Needed at 200,000 a year, this bearing supports one end of a motor shaft 3.17 mm in diameter that turns at up to 4,500 rpm in either direction, and it must run 500 hours with no service. It sits in a drawn steel cup of 11.3 mm bore whose end wall, 0.91 mm thick with a 5.6 mm hole, begins 3 mm outward from the bearing's inner face; a 7 mm nylon thrust washer rubs on that inner face. Allow 5 N of radial load, and keep everything within 5.6 mm of the inner face, where a gear begins.

The shaft's surface moves at only π x 3.17 x 75 = 750 mm/s under a light load, so a plain bearing is enough. Sintered bronze holds oil in its pores, which covers the life without service.

The body is 11.34 mm across, a 0.04 mm press in the cup, with a reduced, chamfered leading edge to lead it in. It is 3 mm long, up to the end wall. A 5.5 mm nose passes through the wall's hole and adds 1.7 mm, so the bore runs on the shaft for 4.3 mm behind a small flared mouth. The pressure is then 5 / (3.17 x 4.3) = 0.37 MPa.

The 3.2 mm bore gives 0.03 mm of clearance. The inner face is flat and wider than the thrust washer. All steps narrow toward the nose, so the powder press can eject the piece.

CAD program (CadQuery, mm):

```python
"""Bush."""

import cadquery as cq

BUSH_D = 11.34
BUSH_L = 3
BUSH_CHAMFER = 0.3
BUSH_NOSE_D, BUSH_NOSE_H, BUSH_MOUTH_D, BUSH_MOUTH_H = 5.5, 1.7, 3.9, 0.4
SLIP_BORE = 3.2


def turned(points):
    """A solid of revolution about z from (radius, z) corners."""
    return cq.Workplane("XZ").polyline(points).close().revolve(360, (0, 0, 0), (0, 1, 0))


stock = 0

r, bore, edge, top = (BUSH_D + stock) / 2, (SLIP_BORE - stock) / 2, BUSH_L - BUSH_CHAMFER, BUSH_L + BUSH_NOSE_H

result = turned([
    (bore, 0),
    (r, 0),
    (r, edge),
    (r - 0.2, edge),
    (r - 0.2 - BUSH_CHAMFER, BUSH_L),
    (BUSH_NOSE_D / 2, BUSH_L),
    (BUSH_NOSE_D / 2, top),
    (BUSH_MOUTH_D / 2, top),
    (bore + 0.2, top - BUSH_MOUTH_H),
    (bore, top - BUSH_MOUTH_H),
])
```
